Each track sprocket of the carrier turns on a fixed, hollow support, which is yours to design. Two a machine, 80 a year.

Datum is the drive plate's outer face; distances run outward.
- Plate: 80 mm bore with 26 mm of depth free, and eight M12 threads on a 112 circle. Other screw heads, 16 wide, stand on a 168 circle.
- Taper bearings 32013 (bore 65): inner rings at 86 to 109 and 152 to 175.
- Shaft seal for a 75 mm shaft, at 73 to 85.
- Bearing nut KM13 with tab washer MB13, from 175 to 188.5. The tab needs a keyway.
- A splined shaft, 47.6 mm over its teeth, turns inside and must draw out.
- A cover leaves room up to 194.

The track pulls with up to 23 kN across the axis, at 150. The support carries no drive torque. Mud reaches the seal.

It is a cantilever with ground bearing seats, so I turn it from 42CrMo4 bar.

The 50 mm bore lets the 47.6 mm shaft pass. The weakest section is the 65 mm seat at its shoulder, 64 mm from the load: 23,000 × 64 / 17,500 = 84 MPa. A sharp corner at that shoulder or at the flange's root would invite cracks, and a grinding wheel can't cut the first. So the shoulder's corner has a radius of 1 mm, which the bearing's own 1.5 mm corner clears, and the flange's root one of 2 mm.

The flange is 138 x 18 mm, which clears the heads on the 168 circle. Its eight 13 mm holes take M12 screws, and a 10 mm pilot centres it in the plate.

From the flange the body tapers from 88 to 77 mm. At 88 it is strong at the root and still leaves 3 mm beside the M12 heads, of which the root's radius takes 1.8. Then comes the seal's land, 75 mm across and 24 mm long, whose end is the inner bearing's shoulder. Quenched and tempered bar has only about 30 HRC, and with mud at the lip the land would soon wear into a groove and leak. So the land is induction-hardened to 55 HRC and plunge-ground. Its other end, where it steps up to the 77 mm body, has a radius of 0.8 mm, as the step is only 1 mm high.

The seat runs on at one diameter to the end at 192 mm, which is also the outside diameter of the nut's M65 x 2 thread. A keyway 8 mm wide and 3.5 deep takes the washer's tab.

CAD program (build123d, mm):

```python
"""Spindle."""

from math import cos, radians, sin
from build123d import *

LEAD = 0.5  # lead-in chamfer
REGISTER = 0.08
TRACK_U = 540
HULL_U = 350
RING_T = 20
COLLAR_W = 40
FLANGE_U = TRACK_U + COLLAR_W / 2 + RING_T
TAPER_BORE = 65
TAPER_U = (476, 542)
TAPER_SEAT = TAPER_BORE - 0.01
SEAL_BORE = 75
SEAL_W = 12
KEYWAY = (8, 3.5, 24)
PAD_T = 20
PLATE_T = 20
PLATE_U = HULL_U + PAD_T
SPINDLE_U, SPINDLE_END_U = PLATE_U + PLATE_T, FLANGE_U + 2
SPINDLE_FLANGE, SPINDLE_CIRCLE, SPINDLE_BORE, PILOT_D, PILOT_L = (138, 18), 112, 50, 80, 10
DRIVE_SCREWS = 8
CLEAR = {3: 3.2, 4: 4.5, 5: 5.5, 6: 6.6, 8: 9, 10: 11, 12: 13, 16: 17, 24: 24.5}


def polar(r, angle, x=0, y=0):
    return x + r * cos(radians(angle)), y + r * sin(radians(angle))


def circle(d, count, start=0):
    return [polar(d / 2, start + k * 360 / count) for k in range(count)]


def outline(*points, corner=fillet):
    """A sketch through corners (x, y), or (x, y, size) for one that is rounded or chamfered."""
    with BuildSketch() as sketch:
        Polygon(*(p[:2] for p in points), align=None)
        for size in sorted({p[2] for p in points if len(p) > 2}):
            corner([sketch.vertices().sort_by_distance((*p[:2], 0))[0] for p in points if p[2:] == (size,)], size)
    return sketch.sketch


def spun(*points, corner=chamfer, mode=Mode.ADD):
    """Revolves a half section about Z. Corners are (diameter, z) or (diameter, z, chamfer)."""
    revolve(Plane.XZ * outline(*((p[0] / 2, *p[1:]) for p in points), corner=corner), Axis.Z, mode=mode)


def rounds(d, z0, z1, at=((0, 0),), on=Plane.XY, mode=Mode.ADD):
    with BuildSketch(on.offset(min(z0, z1))) as sketch:
        with Locations(*at):
            Circle(d / 2)
    extrude(sketch.sketch, abs(z1 - z0), dir=on.z_dir, mode=mode)


def holes(d, z0, z1, at=((0, 0),), on=Plane.XY):
    rounds(d, z0, z1, at, on, Mode.SUBTRACT)


def slab(length, width, z0, z1, at=((0, 0),), r=0, on=Plane.XY, mode=Mode.ADD):
    with BuildSketch(on.offset(z0)) as sketch:
        with Locations(*at):
            if 2 * r == width:
                SlotOverall(length, width)
            elif r:
                RectangleRounded(length, width, r)
            else:
                Rectangle(length, width)
    extrude(sketch.sketch, z1 - z0, dir=on.z_dir, mode=mode)


(flange, thick), seat = SPINDLE_FLANGE, TAPER_SEAT
land, shoulder, end = (u - SPINDLE_U for u in (TAPER_U[0] - 2 * SEAL_W, TAPER_U[0], SPINDLE_END_U))  # the seal's land is induction-hardened to 55 HRC and plunge-ground
with BuildPart() as spindle:
    spun((SPINDLE_BORE, -PILOT_L, LEAD), (PILOT_D - REGISTER, -PILOT_L, 1), (PILOT_D - REGISTER, 0), (flange, 0), (flange, thick, 1), (PILOT_D + 8, thick),
         (SEAL_BORE + 2, land), (SEAL_BORE, land), (SEAL_BORE, shoulder, 1), (seat, shoulder), (seat, end, 1.5), (SPINDLE_BORE, end, LEAD))
    for d, z, r in ((PILOT_D + 8, thick, 2), (SEAL_BORE, land, 0.8), (seat, shoulder, 1)):  # inner corners, rounded against cracks
        fillet(spindle.edges().filter_by(GeomType.CIRCLE).sort_by_distance((d / 2, 0, z))[:1], r)
    holes(CLEAR[12], 0, thick, circle(SPINDLE_CIRCLE, DRIVE_SCREWS))
    wide, deep, long = KEYWAY
    slab(2 * long, wide, seat / 2 - deep, seat / 2, [(end, 0)], wide / 2, Plane.ZX, Mode.SUBTRACT)

result = spindle.part
```
